Between the two bearings of a drone motor, this part passes the axial clamp from one inner ring to the other while it turns with the shaft at up to 3,600 rpm. Measured up from the top face of the lower bearing, the upper bearing starts at 11 mm; both inner rings are 20 mm in bore and 25 mm outside, the shaft is 19.99 mm, and the fixed housing round it has a 33 mm bore up to 9.3 mm, with a wave washer of 29 mm bore above. The clamp is about 9.4 kN; the part is put in first and must wait on centre for a shaft that comes down later with a 0.4 mm chamfer. Yearly need: 40,000.

Length is what counts here: 11 mm, with both ends faced square, since it sets the gap between the inner rings. It is turned from 6061-T6 tube, which saves drilling out the core; but the tube must be at least 32.4 mm outside for the rib, so some 60% of its metal is still cut away.

The sleeve is 24 mm outside, 1 mm less than the inner rings, so it never touches a bearing shield. Its bore is 20.2 mm. After the 0.4 mm bore chamfers the end face is 106 mm², so 9.4 kN gives 89 MPa. The alloy yields at about 275 MPa, so steel is not needed.

Loose in a 33 mm bore, a plain sleeve could lie 4.5 mm off centre and block the shaft. A rib 2 mm wide and 32.4 mm across, at mid-length, limits that to 0.3 mm, which the two chamfers can catch. Once the shaft is in, the rib runs clear of the housing by about 0.2 mm.

CAD program (build123d, mm):

```python
"""Bearing spacer. It carries the clamp from one inner ring to the other; its rib keeps it central until the shaft is in."""

from build123d import *

LEAD_IN = 0.4
BEARING_W = 9
LOWER_BEARING_Z = 8
UPPER_BEARING_Z = 28
SPACER_D, SPACER_BORE, SPACER_L = 24, 20.2, UPPER_BEARING_Z - LOWER_BEARING_Z - BEARING_W
SPACER_RIB_W, SPACER_RIB_PLAY = 2, 0.3
STEP_D = 33
LOW = (Align.CENTER, Align.CENTER, Align.MIN)

with BuildPart() as spacer:
    Cylinder(SPACER_D / 2, SPACER_L, align=LOW)
    with Locations((0, 0, SPACER_L / 2)):
        Cylinder(STEP_D / 2 - SPACER_RIB_PLAY, SPACER_RIB_W)
    Hole(SPACER_BORE / 2)
    chamfer(spacer.edges().filter_by(GeomType.CIRCLE).group_by(SortBy.RADIUS)[0], LEAD_IN)

result = spacer.part
```
